This part ties two motors to the body of a toy quadcopter, one on each side of a wheel. Front and rear are alike: 400,000 a year.

Datum: midway between the motor axes, which run along z at y = ±27; x points to the body. The part passes through the wheel's 37 mm opening.

- Motors: 6.0 across, 15 long, front face at z -0.8. Two 0.5 mm leads each run from the rear end to the body.
- Caps: rest at z -3.0. Three loops each, with 1.8 mm windows; bars at radius 4.3, upper edge z -3.95. At y = -27 they hang at 70°, 190° and 310° from x; the other side mirrors this.
- Body: halves close along y on a T-slot, z -1.355 to 1.155. It is 7.3 wide from x 18.9, and 11.6 wide from 19.65 to 23.65. Its jaws stop 2 mm short of y = 0 on each side, and the leads pass between them.
- Blades, 20.5 mm radius, sweep above z 1.8.

Thrust is 0.17 N a motor. Expect 1 m falls.

One PP moulding does it all, drawn along the motor axes: two pods, a straight crossbar and two braces that meet in a tongue.

The tongue is T-shaped, so it can't pull out. At 2.6 mm it is 0.09 mm thicker than the slot, which takes out the play. Full thrust bends its 7.2 mm neck with 2 x 0.17 x 18.9 = 6.4 N mm, or 0.8 MPa. The 3.6 mm deep arms are there for falls, which need a test.

Each pod narrows to a 5.9 mm seat for the 6.0 mm can. Four slots from the foot let the seat spring, and a ledge stops the can. Three barbs reach 4.68 mm from the axis and catch the cap's bars by 0.38 mm.

Under each brace runs a groove 0.5 mm wide and 1.9 mm deep, so both leads lie one above the other. Three ribs narrow it to 0.4 mm and hold them away from the blades.

CAD program (FreeCAD, mm):

```python
"""Arm frame. Crossbar, two braces and two pods; front and rear frame are one piece turned half round."""

import math
import FreeCAD as App
import Part
from FreeCAD import Vector

ROTOR_Y = 27
MOTOR_D = 6
MOTOR_L = 15
CAP_D = 8.4
CAP_H = 3.0
CAP_T = 0.7
LOOP_ANGLES = (70, 190, 310)
LOOP_WINDOW = 1.8
LOOP_ROOT = -1.0
BARB = 0.38
POD_D, POD_FOOT, POD_SEAT, POD_GRIP, POD_LEDGE_D = 8.1, -18.2, 5.9, 2.8, 4.8
POD_BORE, POD_RIB_R = (6.66, 6.5), 0.6  # at the mouth and at the slots; four ribs guide the can
POD_SLOT_W, POD_SLOT_TOP = 2.2, -11.2
ARM_TOP, ARM_H = -3.8, 3.6
CROSSBAR_X, CROSSBAR_T = -1.3, 1.0
BRACE, BRACE_T = [(3.1, 26.6), (10.3, 12.2), (16.2, 2.6)], 2.0  # x, y
GROOVE_W, GROOVE_DEPTH = 0.5, 1.9  # under each brace, for the motor's two leads
PINCH, PINCH_R, PINCH_AT = 0.1, 0.5, (6.5, 10.5, 14.5)  # ribs in the groove squeeze the leads by so much; their radius, and their places along the brace
ROOT_X, ROOT_TOP, ROOT_HALF = 15.4, 1.2, 3.6
EARS, EAR_HALF, TONGUE_T = (19.7, 23.6), 5.7, 2.6  # the root's T-shaped tongue, pressed between the jaws of both halves
JAW_OUT = 2
ARM_PADS = [(5.1, 22.6), (9.2, 14.4), (16.3, 2.9)]
LEAD_IN = (0.25, 0.6)  # the second is the height over which the groove's ribs taper; the first isn't used here

ORIGIN, UP = Vector(0, 0, 0), Vector(0, 0, 1)


def at(x, out, z):
    return Vector(x, -out, z)


def outline(points):
    return Part.Face(Part.makePolygon([*points, points[0]]))


def prism(points, start, end):
    """A side outline (x, z) drawn straight out, along y."""
    return outline([at(x, start, z) for x, z in points]).extrude(Vector(0, start - end, 0))


def across(points, reach):
    """An outline (out, z), drawn along x."""
    return outline([at(-reach, out, z) for out, z in points]).extrude(Vector(2 * reach, 0, 0))


def turned(points):
    """An outline (radius, z), turned round the z axis."""
    return outline([at(x, 0, z) for x, z in points]).revolve(ORIGIN, UP, 360)


def drafted(face, height, taper):
    """A plan drawn down, narrowing by the taper on each side."""
    low = face.makeOffset2D(-height * math.tan(math.radians(taper)), 2)
    low.translate(Vector(0, 0, -height))
    return Part.makeLoft([face.OuterWire, low.Wires[0]], True, True)


def block(x, y, z):
    """A box between two values on each axis."""
    return Part.makeBox(*(abs(b - a) for a, b in (x, y, z)), Vector(min(x), min(y), min(z)))


MOTOR_FACE = -CAP_T - 0.1
MOTOR_FOOT = MOTOR_FACE - MOTOR_L
LOOP_R = CAP_D / 2 + 0.1


def bar(a, b, thickness):
    """The plan of a straight bar."""
    a, b = Vector(*a, 0), Vector(*b, 0)
    n = (b - a).normalize().cross(Vector(0, 0, thickness / 2))
    return [a + n, b + n, b - n, a - n]


def arm_top():
    return [(-6, ARM_TOP), (BRACE[1][0], ARM_TOP), (ROOT_X, ROOT_TOP), (EARS[1] + 2, ROOT_TOP)]


def pod_bore():
    """Drafted from the top; four ribs guide the can into the springy seat between the slots."""
    (mouth, waist), seat_top, lean = (d / 2 for d in POD_BORE), MOTOR_FOOT + POD_GRIP, math.tan(math.radians(0.55))
    seat_r = POD_SEAT / 2 + POD_GRIP * lean
    bore = turned([(0, 1), (mouth + 0.06, 1), (mouth, -CAP_H), (waist, POD_SLOT_TOP), (seat_r, seat_top), (POD_SEAT / 2, MOTOR_FOOT), (0, MOTOR_FOOT)])
    length = -CAP_H - 1 - seat_top
    crest = POD_RIB_R - length * lean
    d = seat_r + POD_RIB_R + 0.005
    for x, y in ((d, 0), (0, d), (-d, 0), (0, -d)):
        bore = bore.cut(Part.makeCone(POD_RIB_R, crest, length, Vector(x, y, seat_top)))
        bore = bore.cut(Part.makeCone(crest, 0.1, 0.9, Vector(x, y, seat_top + length)))
    return bore


def pod():
    r = POD_D / 2
    tube = turned([(0, -CAP_H), (r, -CAP_H), (r, ARM_TOP), (r - 0.18, POD_FOOT), (MOTOR_D / 2 + 0.1, POD_FOOT), (MOTOR_D / 2 + 0.05, MOTOR_FOOT - 0.8), (POD_LEDGE_D / 2, MOTOR_FOOT - 0.8), (POD_LEDGE_D / 2, MOTOR_FOOT + 1), (0, MOTOR_FOOT + 1)])
    w, reach = POD_SLOT_W / 2, r + 1
    z = POD_SLOT_TOP - w
    arch = Part.Arc(at(-w, reach, z), at(0, reach, POD_SLOT_TOP), at(w, reach, z)).toShape()
    legs = Part.makePolygon([at(w, reach, z), at(w + 0.12, reach, z - 7), at(-w - 0.12, reach, z - 7), at(-w, reach, z)])
    slot = Part.Face(Part.Wire([arch, *legs.Edges])).extrude(Vector(0, 2 * reach, 0))
    for angle in (45, 135):
        tube = tube.cut(slot.rotated(ORIGIN, UP, angle))
    # the can's ledge runs on across the slots
    inner, outer = POD_LEDGE_D / 2, POD_SEAT / 2 - 0.02
    ledge = turned([(inner, MOTOR_FOOT - 0.8), (outer, MOTOR_FOOT - 0.8), (outer, MOTOR_FOOT), (inner, MOTOR_FOOT)])
    # barbs, each on a tab that clocks the cap
    half = LOOP_WINDOW / 2 - 0.15
    barb = prism([(r - 0.9, ARM_TOP), (LOOP_R + BARB, ARM_TOP), (LOOP_R + BARB, ARM_TOP + 0.2), (r, LOOP_ROOT - 1), (r - 0.05, LOOP_ROOT - 0.2), (r - 0.9, LOOP_ROOT - 0.2)], -half, half)
    return tube.multiFuse([ledge] + [barb.rotated(ORIGIN, UP, angle) for angle in LOOP_ANGLES]).removeSplitter()


def pinch_ribs(mouth):
    """They stand on alternate sides of the left brace's groove and keep the leads out of the blades; each tapers toward the mouth."""
    start, end = (Vector(x, -y, mouth) for x, y in BRACE[:2])
    along, taper = (end - start).normalize(), LEAD_IN[1]
    aside = along.cross(Vector(0, 0, GROOVE_W / 2 - PINCH + PINCH_R))
    ribs = []
    for k, place in enumerate(PINCH_AT):
        base = start + along * place + aside * (-1) ** k
        cone = Part.makeCone(PINCH_R - 2 * PINCH, PINCH_R, taper, base)
        ribs.append(cone.fuse(Part.makeCylinder(PINCH_R, GROOVE_DEPTH, base + Vector(0, 0, taper))))
    return ribs


foot = ARM_TOP - ARM_H
underside = [(ROOT_X + 2.1, ROOT_TOP - 3), (BRACE[1][0] + 1.4, foot), (-6, foot)]
profile = arm_top() + [(EARS[1] + 2, ROOT_TOP - TONGUE_T), (ROOT_X + 2.6, ROOT_TOP - TONGUE_T), *underside]
left = [(x, -y) for x, y in BRACE]


def along_brace(width):
    """The plan of a strip along the left brace."""
    first, second = bar(*left[:2], width), bar(*left[1:], width)
    return outline(first[:2] + second[1:3] + first[2:])


top_plane = Vector(0, 0, ROOT_TOP + 0.5)
height = ROOT_TOP + 1 - foot
brace = drafted(along_brace(BRACE_T + 0.2).translated(top_plane), height, 0.8)
crossbar = drafted(outline(bar((CROSSBAR_X, -ROTOR_Y), (CROSSBAR_X, 1), CROSSBAR_T + 0.25)).translated(top_plane), height, 0.8)
root = block((ROOT_X, EARS[1]), (-ROOT_HALF, 1), (ROOT_TOP - 3, ROOT_TOP + 1))
ears = block(EARS, (-EAR_HALF, 1), (ROOT_TOP - 3, ROOT_TOP + 1))
arms = brace.multiFuse([crossbar, root, ears]).removeSplitter()
arms = arms.common(prism(profile, -2, 35))

for x, y in ARM_PADS:  # ejector pads
    top, depth = (ARM_TOP + 0.35, ARM_H) if x < ROOT_X else (ROOT_TOP + 0.35, 3)
    arms = arms.fuse(Part.makeCone(1.0, 1.1, depth, Vector(x, -y, top - depth)))
    arms = arms.cut(Part.makeCylinder(0.6, 1, Vector(x, -y, top - 0.3)))

under, tip = ROOT_TOP - TONGUE_T, 0.4
lead_in = across([(EAR_HALF - 2 * tip, under - tip), (EAR_HALF + tip, under + 2 * tip), (EAR_HALF + tip, under - tip)], (EARS[1] - EARS[0]) / 2 + 0.5)
arms = arms.cut(lead_in.translated(Vector(sum(EARS) / 2, 0, 0)))  # lead-in of the ear
arms = arms.cut(block((EARS[0], EARS[1] - 1.1), (0.5 - JAW_OUT, 1), (under - 1, ROOT_TOP + 1)))  # the tongue is cored between the jaws

groove = along_brace(GROOVE_W).translated(Vector(0, 0, foot - 1)).extrude(Vector(0, 0, GROOVE_DEPTH + 1))  # it runs out where the brace rises to the root
for rib in pinch_ribs(foot):
    groove = groove.cut(rib)
arms = arms.cut(groove.common(block((-20, 40), (2.4 - ROTOR_Y, 0), (-20, 10))))

rotor = Vector(0, -ROTOR_Y, 0)
arms = arms.cut(Part.makeCylinder(MOTOR_D / 2 + 0.6, 20, Vector(0, -ROTOR_Y, -18)))
arms = arms.fuse(pod().translated(rotor)).removeSplitter()
arms = arms.cut(pod_bore().translated(rotor))
arms = arms.cut(block((-20, 40), (0, 10), (-30, 10)))

result = arms.fuse(arms.mirror(ORIGIN, Vector(0, 1, 0))).removeSplitter()
Part.show(result)
```
